A 1 mm rubber flange has to be held airtight against the underside of a window cleaning robot's chassis, with 2.8 kPa of suction inside it, and it must come off again for service by someone who works from inside the chassis; 50,000 are needed a year. With heights from the glass, the chassis underside is at 13 mm, and fourteen pockets at least 5.1 mm wide rise to a 2 mm roof at 17.5 mm with a 2.8 mm hole through it, at (±66.5, ±16), (±66.5, ±46), (±36, ±60.5) and (0, ±60.5). The flange has a 4.7 mm hole under each pocket, its inner edge is a rounded rectangle of 124 x 112 mm with 7.5 mm corners, its moving fold starts 9.3 mm outside that edge, and a floating pad below comes up to 9.3 mm.

Even pressure on thin rubber needs a stiff ring and a fixed gap. I mould it in PA6-GF30, 8.9 mm wide and 2.4 mm thick, with its underside at 9.6 mm, clear of the pad. The fixings are never more than 36 mm apart, so the ring bends little between them.

Each fixing is a 4.5 mm post that stands 5.5 mm above the ring and stops against the pocket's roof. The post sets the gap to 1 mm, however hard the screw is driven. A blind pilot, 1.65 mm wide at its end, takes a 2.2 mm thread-forming screw from inside the chassis, and no hole goes through to leak.

A flat face would only touch the rubber. A bead 1.2 mm wide and 0.25 mm high runs along the suction side, with a collar of the same height round each post, and these squeeze the rubber by a quarter.

The model, in build123d:

```python
"""Clamp ring. Its posts reach up into the chassis and are screwed from inside, so that pad and seal come off as one."""

import math
from build123d import *

def four(x, y):
    return [(x, y), (-x, y), (-x, -y), (x, -y)]


WALL = 2
DRAFT = 0.6  # degrees, on the posts
CHASSIS_Z = 13
SMALL = dict(d=2.2, length=8, head=4.2, high=1.8, pilot=1.75, clear=2.6, boss=4.6)
SEAL_HALF, SEAL_R = (79.5, 73.5), 25
FLANGE_IN = 17.5
FLANGE_RUBBER = 1
CLAMP_OUT, CLAMP_Z, CLAMP_BEAD, CLAMP_POST_D, CLAMP_POST_TOP = 8.6, 9.6, 0.25, 4.5, 17.5
CLAMP_X, CLAMP_Y = (half - 13 for half in SEAL_HALF)
CLAMP_SCREWS = four(CLAMP_X, 16) + four(CLAMP_X, 46) + four(36, CLAMP_Y) + [(0, CLAMP_Y), (0, -CLAMP_Y)]


def slope(degrees):
    return math.tan(math.radians(degrees))


def level(z):
    return Plane.XY.offset(z)


def pegs(spots, d, root, tip, draft=DRAFT):
    """Round bosses, or the core pins of holes: d across at the tip, wider toward the root."""
    way = 1 if tip > root else -1
    wide = d / 2 + abs(tip - root) * slope(draft)
    places = [Plane((x, y, root), z_dir=(0, 0, way)) for x, y in spots]
    return [Solid.make_cone(wide, d / 2, abs(tip - root), p) if draft else Solid.make_cylinder(d / 2, abs(tip - root), p) for p in places]


def oblong(at, width, height, radius):
    """The outline function of a rounded rectangle."""
    def outline(inset):
        with BuildSketch() as sketch:
            with Locations(at):
                RectangleRounded(width - 2 * inset, height - 2 * inset, radius - inset)
        return sketch.sketch
    return outline


def seal_outline(inset):
    return oblong((0, 0), 2 * SEAL_HALF[0], 2 * SEAL_HALF[1], SEAL_R)(inset)


top = CHASSIS_Z - FLANGE_RUBBER
with BuildPart() as ring:
    with BuildSketch(level(CLAMP_Z)):
        add(seal_outline(CLAMP_OUT))
        add(seal_outline(FLANGE_IN), mode=Mode.SUBTRACT)
    extrude(amount=top - CLAMP_Z)
    with BuildSketch(level(top)):  # a bead on the vacuum's side and a collar round each post squeeze the rubber by a quarter
        add(seal_outline(FLANGE_IN - 1.5))
        add(seal_outline(FLANGE_IN - 0.3), mode=Mode.SUBTRACT)
        with Locations(CLAMP_SCREWS):
            Circle(3.7)
    extrude(amount=CLAMP_BEAD)
    add(pegs(CLAMP_SCREWS, CLAMP_POST_D, top, CLAMP_POST_TOP))  # these set the squeeze
    add(pegs(CLAMP_SCREWS, SMALL["pilot"] - 0.1, CLAMP_POST_TOP, CLAMP_POST_TOP + WALL - SMALL["length"] - 0.7, 0.8), mode=Mode.SUBTRACT)

result = ring.part
```
